In a camera head that turns without end, a slip ring sits at the bottom of a fixed hollow shaft, and its inner half must turn with the head. This part reaches down from the head to drive it, and leads its 3 mm cable up without rubbing on metal.

Heights are from the top of a plate that turns with the head. That plate has two M3 threads 19 mm from the turning axis, 8 apart, and keeps 14 mm away from the axis. Beyond the threads a motor stands on it, from 23 mm off the axis. The fixed shaft has a 10 mm bore, which ends 58 below; its top stands 1 above, and a nut round it, 25 across, ends 0.1 above. The slip ring's stub is 5 mm across and reaches from 60 to 53 below. It has a flat 1.8 from its centre, which starts 1 mm above the stub's foot.

The drag is tiny, but the ring must not be forced sideways. Stay within 5 mm above the plate. One per robot, 60 robots a year.

What's needed is a long thin tube with a flange at one end and a flat inside the other. Drilling and broaching that would be slow, whereas printing in PA12 makes it in one piece, and nylon is kind to the cable. It stays unpainted, since paint would close the fits.

The tube is 8.4 mm outside, 0.8 mm clear of the fixed shaft all round, and ends 58 mm below the plate. Its bore is 5.5 mm, so the cable passes and the stub has 0.25 mm of play on each side. Inside the lower end a 5 mm long flat meets the stub's flat, also with 0.25 mm of play. The play alone doesn't keep the guide from pressing the slip ring sideways: a lean of 0.03 mm across the 7 mm seat of the flange uses it up at the tube's end, and a print can lean more. But the thin part of the flange then bends, at about 0.4 N for each mm at the tube's end, so the ring feels only some tenths of a newton.

The flange is 3.5 mm thick at its two M3 screws. Toward the axis it is relieved to 2 mm, which leaves 0.5 mm above the top of the shaft that stands still. Both ends of the bore are chamfered for the cable.

CAD program (CadQuery, mm):

```python
"""Lead guide. Reaches down the pan shaft and turns the slip ring's rotor with the head, so that the leads in it never twist.

z runs up along the turning axis, and z = 0 lies 21 above the top of the plate that carries the guide.
"""

import math
import cadquery as cq

CLEAR = {3: 3.4, 4: 4.5, 5: 5.5, 6: 6.6, 8: 9}
LEAD_IN = 0.5


def polar(radius, angle):
    return radius * math.cos(math.radians(angle)), radius * math.sin(math.radians(angle))


PLATE_W = 12  # half the length of the head's bearing housing
NECK_TOP = 89
NECK_T = 10
PAN_RING_STUB = (5, 7)
PAN_RING_FLAT = 1.8
HEAD_RISE = 176
PAN_FOOT = NECK_TOP + NECK_T - HEAD_RISE
HEAD_BASE_Z = -63
HEAD_BASE_T = 8
PAN_BEARINGS = HEAD_BASE_Z + PLATE_W  # their middle
GEAR_RIM = 5
PAN_BOSS = 3
LINING_T = 1
CLUTCH_PLATE_T = 3
SPRING_FITTED = 1.1
PAN_NUT_T = 5
PAN_TOP = PAN_BEARINGS + PLATE_W + PAN_BOSS + GEAR_RIM + LINING_T + CLUTCH_PLATE_T + SPRING_FITTED + PAN_NUT_T + 0.9
MOTOR_PLATE_T = 4
MOTOR_POST_L = 30
MOTOR_PLATE_Z = HEAD_BASE_Z + HEAD_BASE_T + MOTOR_POST_L
GUIDE_D, GUIDE_T, GUIDE_PLAY, GUIDE_SCREWS = 8.4, 2, 0.25, [(19, -4), (19, 4)]
GUIDE_TOP = PAN_TOP + 0.5 + GUIDE_T

plate, bore, foot = MOTOR_PLATE_Z + MOTOR_PLATE_T, PAN_RING_STUB[0] / 2 + GUIDE_PLAY, PAN_FOOT - 2
x, y = GUIDE_SCREWS[-1]

# The arm's outline: a belt round the tube and the two screws
hub_r, screw_r = GUIDE_D / 2 + 1, 3.3
lean = math.degrees(math.atan2(y, x) + math.acos((hub_r - screw_r) / math.hypot(x, y)))
hub_x, hub_y = polar(hub_r, lean)
end_x, end_y = polar(screw_r, lean)
mid_x, mid_y = polar(screw_r, lean / 2)

arm = (
    cq.Workplane("XY", origin=(0, 0, plate))
    .moveTo(hub_x, -hub_y)
    .lineTo(x + end_x, -y - end_y)
    .threePointArc((x + mid_x, -y - mid_y), (x + screw_r, -y))
    .lineTo(x + screw_r, y)
    .threePointArc((x + mid_x, y + mid_y), (x + end_x, y + end_y))
    .lineTo(hub_x, hub_y)
    .threePointArc((-hub_r, 0), (hub_x, -hub_y))
    .close()
    .extrude(GUIDE_TOP - plate)
)
relief = cq.Workplane("XY", origin=(-x, 0, plate)).box(
    2 * x - 3.5, 2 * x, GUIDE_TOP - GUIDE_T - plate, centered=(False, True, False)
)
tube = cq.Workplane("XY", origin=(0, 0, foot)).circle(GUIDE_D / 2).extrude(GUIDE_TOP - foot)

# The bore, with a lead-in at both ends
guide = (
    arm.cut(relief)
    .union(tube)
    .faces(">Z")
    .workplane(origin=(0, 0, GUIDE_TOP))
    .hole(2 * bore)
    .edges("%CIRCLE")
    .edges(cq.selectors.RadiusNthSelector(0))
    .chamfer(LEAD_IN)
)

# The flat that turns the rotor's stub
flat = cq.Workplane("XY", origin=(PAN_RING_FLAT + GUIDE_PLAY, 0, foot + 1)).box(
    bore + 0.2 - PAN_RING_FLAT - GUIDE_PLAY, 4, 5, centered=(False, True, False)
)

result = (
    guide.union(flat)
    .faces(">Z")
    .workplane(origin=(0, 0, GUIDE_TOP))
    .pushPoints(GUIDE_SCREWS)
    .hole(CLEAR[3])
)
```
